- It closes the left side of a crane's base and carries the door to the valve servos.
- Datum: the base's rear left bottom corner; y forward, z up, x inward. The base's side is 80 mm long and open. At its front end the base steps in by 14 mm.
- Fixing: two tapped M1.6 holes in the base's rear wall, at x 6, z 4 and 30. From x 10 on, that wall is covered by a raised panel.
- Door: 1 mm sheet, y 3 to 78, z 0.5 to 36.4, lying 0.1 mm outside the frame. Two 2.6 mm hinge barrels are centred at z 37.7, y 11 and 69.
- Latch: spindle at y 43, z 10. Its cam reaches 6.6 mm down and turns 1.35 mm behind the door's inner face. An M3 nut, 5.5 mm across flats, holds the cam and reaches 4.75 mm behind that face; it swings out with the door.
- Hands need an opening of at least 65 × 25 mm.
- 300 a year, used indoors.

One strip of 1 mm DC01, laser-cut and folded twice, makes the side and both returns, so there is no corner to weld.

- **Thickness.** The cam turns 1.35 mm behind the door. With the door's 0.1 mm gap, 1 mm sheet leaves 0.25 mm for the cam to pass.
- **Opening.** It is 69 × 27.4 mm. The door overlaps it by 3 mm at the ends and top.
- **Sill.** The lower strip is 6 mm high, and the cam catches 2.6 mm of it. The cam's nut sets this height: as the door swings out, a corner of the nut can dip to z 6.3. A strip of 6.5 mm would give the cam 3.1 mm to catch, but would stand 0.2 mm in the nut's way.
- **Height.** The sheet is 38.5 mm high and so ends above the hinge barrels' centres, which gives them a face to be welded to.
- **Returns.** The rear one carries two 1.8 mm holes for the bolts and stops 0.3 mm short of the raised panel. The front one is 15.5 mm long and covers the step in the base.

Only the rear return is bolted. The front end just wraps round the corner, so it can give a little under a push.

The model, in build123d:

```python
"""Cabinet frame. The axes run as in the brief, whose datum lies here at x = -82, y = -65, z = 20."""

import math
from build123d import *

CLEAR = {1.6: 1.8, 2: 2.4, 2.5: 2.9, 3: 3.4, 4: 4.2}  # clearance holes
COVER_T = 1
BASE_X = 83
REAR_Y = -65
PAN_Z = 20
NOTCH_X, CABINET_Y, CABINET_TOP = -68, 16, 58.5
COVER_ROWS = (24, 50)
CABINET_SCREW_X = -76
PANEL_X = (-72, -45.5)
DOOR_Y = (-62, 13)
DOOR_Z = (20.5, 56.4)
LATCH_Z = 30
Z = Vector(0, 0, 1)


def outline(*corners):
    """A face inside corners (x, y) or (x, y, radius)."""
    points, stretches = [Vector(c[0], c[1]) for c in corners], []
    for k, corner in enumerate(corners):
        p, r = points[k], corner[2] if len(corner) > 2 else 0
        a, b = (points[k - 1] - p).normalized(), (points[(k + 1) % len(points)] - p).normalized()
        half = math.radians(a.get_angle(b)) / 2
        stretches.append((p + a * (r / math.tan(half)), p + (a + b).normalized() * (r / math.sin(half) - r), p + b * (r / math.tan(half))) if r else (p, p, p))
    return closed(stretches)


def closed(stretches):
    """Arcs (start, middle, end), joined by lines to a face."""
    edges = []
    for (a, m, b), (following, _, _) in zip(stretches, stretches[1:] + stretches[:1]):
        if (b - a).length > 1e-6:
            edges.append(Edge.make_three_point_arc(a, m, b))
        if (following - b).length > 1e-6:
            edges.append(Edge.make_line(b, following))
    face = Face(Wire(edges))
    return face if face.normal_at().Z > 0 else -face


def window(x0, y0, x1, y1, r=0):
    return outline((x0, y0, r), (x1, y0, r), (x1, y1, r), (x0, y1, r))


def folded(path, t):
    """The section of a sheet that lies left of a path, bent to an inside radius of one thickness."""
    points, right, left = [Vector(*p) for p in path], [], []
    for k, p in enumerate(points):
        a = (p - points[k - 1] if k else points[1] - p).normalized()
        b = (points[k + 1] - p).normalized() if k + 1 < len(points) else a
        turn, q = a.cross(b).Z, p + Z.cross(a + b) * (t / (1 + a.dot(b)))
        outer, inner = (2 * t, t) if abs(turn) > 1e-6 else (0, 0)
        right.append((p.X, p.Y, outer if turn > 0 else inner))
        left.append((q.X, q.Y, inner if turn > 0 else outer))
    return outline(*right, *left[::-1])


def pull(face, plane, start, end, mode=Mode.ADD):
    """Extrudes a face that is sketched on a plane, from start to end along the plane's normal."""
    extrude(plane.offset(start) * face, amount=end - start, dir=plane.z_dir, mode=mode)


def holes(spots, d, plane=Plane.XY, depth=20):
    """Holes through a wall that lies within depth / 2 of a plane."""
    with Locations(*[plane.location * Pos(x, y) for x, y in spots]):
        Cylinder(d / 2, depth, mode=Mode.SUBTRACT)


face, rear, front = -BASE_X - COVER_T, REAR_Y - COVER_T, CABINET_Y + COVER_T
with BuildPart() as part:
    pull(folded([(NOTCH_X - 0.5, front), (face, front), (face, rear), (PANEL_X[0] - 0.3, rear)], COVER_T), Plane.XY, PAN_Z, CABINET_TOP)
    pull(window(DOOR_Y[0] + 3, LATCH_Z - 4, DOOR_Y[1] - 3, DOOR_Z[1] - 3, 2), Plane.YZ, face - 1, face + 2, Mode.SUBTRACT)  # the cam's nut swings out over its lower edge
    holes([(CABINET_SCREW_X, z) for z in COVER_ROWS], CLEAR[1.6], Plane.XZ.offset(-rear), 4)

result = part.part
```
